Please design the tread of the free rollers round a mower's front wheel. They let the nose slide sideways on grass while the wheel still drives forward.

The wheel rolls on radius 85. The rollers' axes are tangent at radius 69, eight to a row, and a second row is turned by 22.5°, so between them the two rows must give an unbroken circle. Each tread goes round a glass-filled nylon core that stands 160 °C, 40 mm long, 12 mm thick in the middle and 11.6 at its ends. Beyond that length a collar 9.6 mm across stands out 0.7 mm at each end and keeps the tread off the arm. The arms at both ends stand 42 mm apart.

One roller may carry 275 N in a landing. It works on wet grass, soil and paving, in sun and frost. 32 per mower make 1.6 million a year.

Grip on wet grass and resistance to tearing point to natural rubber, pressed straight round the core so that no separate fitting is needed. Natural rubber doesn't take to nylon by itself, and the core is only 0.2 mm higher in the middle, too little to hold the tread when the wheel drives. The core is therefore coated with a bonding agent before it goes into the mould.

Its outline is an arc of the wheel's own circle: 32 mm across in the middle and about 27 toward the ends. The wheel therefore rolls at a constant height. The ends are rounded by 3.5 mm, which leaves 23.4° of tread on the 85 mm circle. Rollers follow each other every 22.5°, so each takes over before the last one leaves.

Seven ring grooves, 1.8 mm deep and 4.7 mm apart, give edges that hold when the wheel drives, which pushes the roller along its axis. Four lengthwise bars, 2 mm wide, cross them. About 8 mm of rubber remains under the middle groove. The mould parts through the axis.

The part in FreeCAD (millimetres):

```python
"""Roller. A ribbed barrel whose outline is an arc of the wheel's circle; z is its axis."""

import math
import FreeCAD as App
import Part
from FreeCAD import Vector

WHEEL_R = 85
Z = Vector(0, 0, 1)


def block(x0, x1, y0, y1, z0, z1):
    return Part.makeBox(x1 - x0, y1 - y0, z1 - z0, Vector(x0, y0, z0))


def turned(*profile):
    """The half section (r, z), revolved about z."""
    points = [Vector(r, 0, z) for r, z in profile]
    return Part.Face(Part.makePolygon(points + points[:1])).revolve(Vector(0, 0, 0), Z, 360)


ROLLER_AT = 69
ROLLER_L = 40
ROLLER_GROOVES = 7
CORE_D = 12
EDGE_R = 3.5

half = ROLLER_L / 2

# The rounded edge touches the end face and the wheel's circle from inside
edge_z = half - EDGE_R
edge_x = math.sqrt((WHEEL_R - EDGE_R) ** 2 - edge_z ** 2) - ROLLER_AT
low = math.asin(edge_z / (WHEEL_R - EDGE_R))
flat, middle, side = [
    (edge_x + EDGE_R * math.cos(a), edge_z + EDGE_R * math.sin(a))
    for a in (math.pi / 2, (math.pi / 2 + low) / 2, low)
]

core = Part.makePolygon([
    Vector(flat[0], 0, -half),
    Vector(CORE_D / 2 - 0.2, 0, -half),
    Vector(CORE_D / 2, 0, 0),
    Vector(CORE_D / 2 - 0.2, 0, half),
    Vector(flat[0], 0, half),
])
top_edge = Part.Arc(Vector(flat[0], 0, half), Vector(middle[0], 0, middle[1]), Vector(side[0], 0, side[1]))
barrel = Part.Arc(Vector(side[0], 0, side[1]), Vector(WHEEL_R - ROLLER_AT, 0, 0), Vector(side[0], 0, -side[1]))
bottom_edge = Part.Arc(Vector(side[0], 0, -side[1]), Vector(middle[0], 0, -middle[1]), Vector(flat[0], 0, -half))
section = Part.Wire(core.Edges + [top_edge.toShape(), barrel.toShape(), bottom_edge.toShape()])
roller = Part.Face(section).revolve(Vector(0, 0, 0), Z, 360)

ties = [block(-1, 1, -20, 20, -half, half), block(-20, 20, -1, 1, -half, half)]
for k in range(ROLLER_GROOVES):
    z = (k - (ROLLER_GROOVES - 1) / 2) * 4.7
    top = math.sqrt(WHEEL_R ** 2 - z ** 2) - ROLLER_AT
    groove = turned((top - 1.8, z - 0.7), (top + 1, z - 1.1), (top + 1, z + 1.1), (top - 1.8, z + 0.7))
    roller = roller.cut(groove.cut(ties).Solids)

result = roller
Part.show(result)
```
